Close the arm end of a sun tracker's head; the part also carries the elevation drive and seals its shaft. Datum: the housing's end face, distances inward. Angles: 0 front, 90 up.

- Housing: 123 mm bore, 149 mm flange, four M4 on 138 mm from 0; dowel 3 mm at radius 69, 160 degrees.
- Drive carrier: 120 mm foot at 10 mm, 90 mm bore, six M4 on 110 mm from 0; dowel 3 mm at radius 55, 150 degrees.
- Shaft: 25 mm, growing to 28 mm at 8.5 mm; lip seal 25 x 35 x 7.
- Three sensors seated at 12 mm, at 87, 213 and 275 degrees: two M3 each, 37.5 mm out, 7.5 mm either side.
- Two 8 mm stop pins at radius 32, 52.2 and 247.8 degrees, struck with 1,060 N at 19.5 mm.

The payload adds 69 N, 95.5 mm outside the datum. Rain, -40 to +50. 300 yearly.

The shaft's seal, the drive and the housing must share one axis, so I turn the spigot, pilot and seal seat from 6061 in one chucking. The outside is powder coated, the fits masked.

An 8 mm plate, 150 mm across, covers the flange. A 10 mm spigot of 122.95 mm centres it; its groove squeezes a 2 mm O-ring by 25%. A further 2 mm step of 89.95 mm centres the drive carrier and seats the sensors.

The shaft needs no bearing here, since the gear carries it. The outer lip has a 26 mm hole, 0.5 mm clear of the shaft, with a 1 mm chamfer from which rain runs out. Behind it the seal sits in a 35 mm bore, and a 37 mm bore clears the shaft's shoulder.

The stop pins are pressed 12 mm deep. At a lever of 7.5 mm, 1,060 N bends them to 7,950 / 50 = 159 MPa. Four tapped holes between the cover screws jack the cover off its O-ring.

The model, in CadQuery:

```python
"""Arm cover. It seals the shaft, which the gear's crossed rollers carry, and it carries the elevation drive.

Hold the arm before the cover's screws come out: drive, shaft and arm come off with it.
z runs inward from the cover's outer face, 8 mm outside the housing's end face; x points to the front and y up.
"""

import math
import cadquery as cq

ELEVATION_RANGE = (-15, 95)
PITCH = {2: 0.4, 2.5: 0.45, 3: 0.5, 4: 0.7, 5: 0.8, 6: 1, 10: 1.5, 12: 1, 20: 1.5}
CLEAR = {2: 2.4, 2.5: 2.9, 3: 3.4, 4: 4.5, 5: 5.5, 6: 6.6, 8: 9}
COUNTERBORE = {3: (6, 3.2), 4: (7.5, 4.4)}
THREAD_DEPTH = {2: 4.5, 2.5: 7, 3: 8, 4: 10, 5: 10}
FIT = 0.05  # play of a spigot in its bore
LEAD = 0.5  # lead-in chamfer
GROOVE_DEPTH = 1.5
GROOVE_WIDTH = 2.7
GROOVE_FROM = 1.8
DOWEL = 3
DOWEL_DEPTH = 4.5


def polar(radius, angle):
    return radius * math.cos(math.radians(angle)), radius * math.sin(math.radians(angle))


def ring(diameter, count, start=0):
    return [polar(diameter / 2, start + k * 360 / count) for k in range(count)]


def turn(points, angle):
    c, s = polar(1, angle)
    return [(x * c - y * s, x * s + y * c) for x, y in points]


COVER_D = 150
SEAT_D = 123
COVER_SCREWS, JACK_HOLES, COVER_DOWEL = ring(138, 4), ring(138, 4, 45), polar(69, 160)
SHAFT_SEAL = (25, 35, 7)
FINGER_HALF = 6
EYE_SCREWS = [(37.5, 7.5), (37.5, -7.5)]
LIMIT_FINGER, LIMIT_PAST, STOP_PAST, STOP_HALF = 110, 2, 5, 15
STOP_R = 32
STOP_D = 8
STOP_DEPTH = 12
STOP_FINGER = LIMIT_FINGER + 180
ELEVATION_EYES = [STOP_FINGER - STOP_HALF, LIMIT_FINGER + ELEVATION_RANGE[0] - LIMIT_PAST - FINGER_HALF, LIMIT_FINGER + ELEVATION_RANGE[1] + LIMIT_PAST + FINGER_HALF]
STOP_SIDE = STOP_PAST + STOP_HALF + math.degrees(math.asin(STOP_D / 2 / STOP_R))
STOP_PINS = [polar(STOP_R, STOP_FINGER + ELEVATION_RANGE[0] - STOP_SIDE), polar(STOP_R, STOP_FINGER + ELEVATION_RANGE[1] + STOP_SIDE)]
SEAT_ID = 90
COVER_T = 8
COVER_SPIGOT = 10
COVER_PILOT = 2
COVER_LIP = 1.5
COVER_LIP_D = 26
COVER_BORE, COVER_SEAL_TO, COVER_DRAIN = 37, 9, 1  # rain runs out of the chamfer in front of the seal
CARRIER_SCREWS = ring(110, 6)
CARRIER_DOWEL = polar(55, 150)
COVER_H = COVER_T + COVER_SPIGOT + COVER_PILOT


def half_section(*steps):
    """Half the section of a round piece, from (diameter, z) corners. A third size chamfers the corner."""
    corners = [cq.Vector(step[0] / 2, step[1]) for step in steps]
    points = []
    for k, step in enumerate(steps):
        corner = corners[k]
        if len(step) == 3:
            for neighbour in (corners[k - 1], corners[(k + 1) % len(corners)]):
                point = corner + (neighbour - corner).normalized() * step[2]
                points.append((point.x, point.y))
        else:
            points.append((corner.x, corner.y))
    return cq.Workplane("XZ").polyline(points).close()


def hole(body, z, points, d, depth):
    return body.copyWorkplane(cq.Workplane("XY", origin=(0, 0, z))).pushPoints(points).hole(d, depth)


def tapped(body, z, points, d):
    depth = THREAD_DEPTH[d]
    body = hole(body, z, points, d, depth)
    return hole(body, z, points, d - PITCH[d], depth + 1.6 * PITCH[d])


def reamed(body, z, points, d, depth):
    body = hole(body, z, points, d, depth)
    return hole(body, z, points, d - 0.2, depth + 0.6)


def o_ring_groove(bore, z):
    """The corners of an O-ring groove in a spigot that rises from z."""
    outside, root, low = bore - FIT, bore - 2 * GROOVE_DEPTH, z + GROOVE_FROM
    return [(outside, z), (outside, low), (root, low), (root, low + GROOVE_WIDTH), (outside, low + GROOVE_WIDTH)]


shoulder = COVER_T + COVER_SPIGOT
cover = half_section(
    (COVER_LIP_D, 0, COVER_DRAIN), (COVER_D, 0, 2 * LEAD), (COVER_D, COVER_T, LEAD), *o_ring_groove(SEAT_D, COVER_T), (SEAT_D - FIT, shoulder, LEAD), (SEAT_ID - FIT, shoulder),
    (SEAT_ID - FIT, COVER_H, LEAD), (COVER_BORE, COVER_H, LEAD), (COVER_BORE, COVER_SEAL_TO), (SHAFT_SEAL[1], COVER_SEAL_TO, LEAD), (SHAFT_SEAL[1], COVER_LIP), (COVER_LIP_D, COVER_LIP),
).revolve(360, (0, 0, 0), (0, 1, 0))
cover = cover.faces("<Z").workplane(origin=(0, 0, 0)).pushPoints(COVER_SCREWS).cboreHole(CLEAR[4], *COUNTERBORE[4])
cover = hole(cover, COVER_T, JACK_HOLES, 4, COVER_T)
cover = tapped(cover, shoulder, CARRIER_SCREWS, 4)
cover = tapped(cover, COVER_H, [p for angle in ELEVATION_EYES for p in turn(EYE_SCREWS, angle)], 3)
cover = reamed(cover, COVER_H, STOP_PINS, STOP_D, STOP_DEPTH)
cover = reamed(cover, COVER_T, [COVER_DOWEL], DOWEL, DOWEL_DEPTH)
cover = reamed(cover, shoulder, [CARRIER_DOWEL], DOWEL, DOWEL_DEPTH)

result = cover
```
